Two lengthwise ribs are the backbone of a pallet shuttle's welded chassis; in the worst case an off-centre pallet bends one of them with 2.1 kN m at mid-length. Measured from mid-length and the rail top (mm), the rib ends at bulkheads 12.7 thick whose inner faces are at x = ±414.3, and cross plates 9.5 thick join it from x = ±100 and ±228 outward. A 25 shaft with its key passes at x = −25.5, height 95, in a flanged bearing with two M8 screws 75 apart, tilted 30 degrees, up toward +x. A 32 cable bush sits at x = 42, height 98. Roller chains 17 wide cross at x = ±75, their runs centred on heights 34.5 and 95.5. The lane drive's reducer stands behind the rib; its four M6 screws, on the diagonals of an 80 circle about x = 44.4, height 65, are driven through the rib. The floor is screwed on from below at height 18, with M5 screws at x = 0 and ±340, and a lowered lifting bar rests on the rib at 135.35. Build 400 a year.

Bending decides this piece, and everything that crosses the chassis wants a hole in it. The full height between floor and bar, 117, is used, in 12.7 S355 plate.

All openings stay below height 118, so the top 17 runs unbroken. The weakest section is at the chain windows. There the second moment is about 1.21 million mm⁴, and the lower edge sees 2.1 million x 63/1.21 million = 109 MPa, under a third of yield. The welds to the cross plates are nearer their limit. A centred pallet's 1.55 kN m gives them 66 MPa, so the worst one gives 66 x 2.1/1.55 = 89, over the 80 that they bear two million times. They bear 89 about 2 million x (80/89)³ = 1.45 million times, so for a longer life pallets that far off centre must stay the exception.

The windows are 22 wide with rounded corners, and the upper ones are 3 taller for the chain's sag. Slots between heights 55 and 85, near mid-height where bending is low, take the cross plates' tabs. The rib's own end tabs plug into the bulkheads. Laser cutting makes the outline and the large openings in one pass; threads and small holes follow in a drill jig. Two 9 holes let a long driver reach the screws of a drive behind.

CAD program (CadQuery, mm):

```python
"""Rib, drawn lying flat: x from mid-length, y up from the rail top. A centred pallet bends its middle with 1.55 kN m: 77 MPa in the unbroken top chord, and 66 at most at the welds, which bear 80 two million times."""

import math
import cadquery as cq

LIGHT = 6.35
PLATE = 9.53
HEAVY = 12.7
PITCH = {3: 0.5, 4: 0.7, 5: 0.8, 6: 1, 8: 1.25, 10: 1.5, 12: 1, 22: 1}  # ISO metric; fine threads on sensors and switches
PAD_Z = 141.7  # underside of the pad
BAR_Z = PAD_Z - LIGHT
LINK = 12.7
TEETH = 15
SMALL_TEETH = 13
PITCH_R = {teeth: LINK / 2 / math.sin(math.pi / teeth) for teeth in (TEETH, SMALL_TEETH)}
SPROCKET_R = PITCH_R[TEETH]
SPROCKET_T = 7.2
SPROCKET_L = 28
LINKS = {"Left chain": 56, "Right chain": 64, "Pair chain": 38, "Cross chain": 108, "Lane motor chain": 26, "Aisle motor chain": 32}
FAR_TEETH = {**dict.fromkeys(LINKS, TEETH), "Lane motor chain": SMALL_TEETH}
SPAN = {name: LINK / 4 * (free + math.sqrt(free**2 - 2 * ((TEETH - far) / math.pi) ** 2))  # between the sprockets
        for name, far in FAR_TEETH.items() for free in [LINKS[name] - (TEETH + far) / 2]}
CHAIN_WINDOW, CLIP_SIDE, WINDOW_SAG = (22, 17), 1, 3  # in the ribs, set off to the side of the connecting links' clips
AXLE_Z = 65
LANE_SHAFT_Z = 95
SHAFT_RISE = LANE_SHAFT_Z - AXLE_Z
LEFT_RUN, RIGHT_RUN, MOTOR_RUN = (math.sqrt(SPAN[name] ** 2 - SHAFT_RISE**2) for name in ("Left chain", "Right chain", "Lane motor chain"))
INNER_X = (LEFT_RUN + RIGHT_RUN) / 2
LANE_SHAFT_X = LEFT_RUN - INNER_X
LANE_MOTOR_X = LANE_SHAFT_X + MOTOR_RUN
FRAME_Z = 18  # lower edge of all plates
CROSS_X = 100
OUTRIGGER_X = 228
END_X = 427
END_IN = END_X - HEAVY
CROSS_OUT = CROSS_X + PLATE
CUT_PLAY, SHAFT_HOLE, WINDOW_R = 0.3, 36, 5  # play of a pilot or tab in a cut hole; hole that passes a shaft with its key
TAB_Z = (55, 85)
DRIVER_HOLE = 9  # passes a long hexagon bit
LOOM_AT = (42, 98)
LOOM_HOLE = 32
RIB_FLOOR_X = (-340, 0, 340)
REDUCER_PCD = 80
REDUCER_SHAFT = (22, 10)
MOTOR_CHAIN = REDUCER_SHAFT[1] + SPROCKET_L - SPROCKET_T / 2  # from a reducer's face to its chain; the hub lies on the shoulder
AISLE_CHAIN_X = CROSS_OUT - MOTOR_CHAIN
UNIT_BOLTS = 75
LANE_UNIT_TILT = 30


def square(pcd):
    """Four places on a bolt circle, on the diagonals."""
    return [(sx * pcd / math.sqrt(8), sy * pcd / math.sqrt(8)) for sx in (-1, 1) for sy in (-1, 1)]


def shifted(points, at):
    """The points, counted from `at`."""
    return [(at[0] + x, at[1] + y) for x, y in points]


def blind_thread(body, plane, points, size, depth):
    """Tapped holes whose mouths lie on `plane`; the drill goes three pitches deeper."""
    return (
        body.copyWorkplane(plane)
        .pushPoints(points)
        .cboreHole(size - PITCH[size], size, depth, depth + 3 * PITCH[size])
    )


TAB_MID, TAB_WIDTH = sum(TAB_Z) / 2, TAB_Z[1] - TAB_Z[0]
LANE_UNIT_HOLES = [(s * UNIT_BOLTS / 2 * math.cos(a), s * UNIT_BOLTS / 2 * math.sin(a))
                   for a in [math.radians(LANE_UNIT_TILT)] for s in (-1, 1)]

rib = (
    cq.Workplane("XY")
    .moveTo(0, (FRAME_Z + BAR_Z) / 2)
    .rect(2 * END_IN, BAR_Z - FRAME_Z)  # the lowered bar's ends rest on its top edge
    .extrude(HEAVY)
    .moveTo(0, TAB_MID)
    .rect(2 * END_X, TAB_WIDTH)
    .extrude(HEAVY)
    .faces(">Z")
    .workplane(origin=(0, 0, 0))
    # outrigger slots
    .pushPoints([(s * (x + PLATE / 2), TAB_MID) for s in (-1, 1) for x in (CROSS_X, OUTRIGGER_X)])
    .rect(PLATE + CUT_PLAY, TAB_WIDTH + CUT_PLAY)
    .cutThruAll()
    .pushPoints([(LANE_SHAFT_X, LANE_SHAFT_Z)])
    .hole(SHAFT_HOLE)
    .pushPoints(shifted(LANE_UNIT_HOLES, (LANE_SHAFT_X, LANE_SHAFT_Z)))
    .hole(8)
    .pushPoints([LOOM_AT])
    .hole(LOOM_HOLE)
    .pushPoints(shifted(square(REDUCER_PCD)[:2], (LANE_MOTOR_X, AXLE_Z)))  # the lane reducer's other two screws lie behind chain windows
    .hole(DRIVER_HOLE)
)

for run, sag in ((-SPROCKET_R, 0), (SPROCKET_R, WINDOW_SAG)):  # the aisle chains' runs
    windows = (
        cq.Workplane("XY")
        .pushPoints([(s * (AISLE_CHAIN_X + CLIP_SIDE), AXLE_Z + run - sag / 2) for s in (-1, 1)])
        .rect(CHAIN_WINDOW[0], CHAIN_WINDOW[1] + sag)
        .extrude(HEAVY)
        .edges("|Z")
        .fillet(WINDOW_R)
    )
    rib = rib.cut(windows)

lower_edge = cq.Workplane("XZ", origin=(0, FRAME_Z, HEAVY / 2))
rib = blind_thread(rib, lower_edge, [(x, 0) for x in RIB_FLOOR_X], 5, 11)

result = rib
```
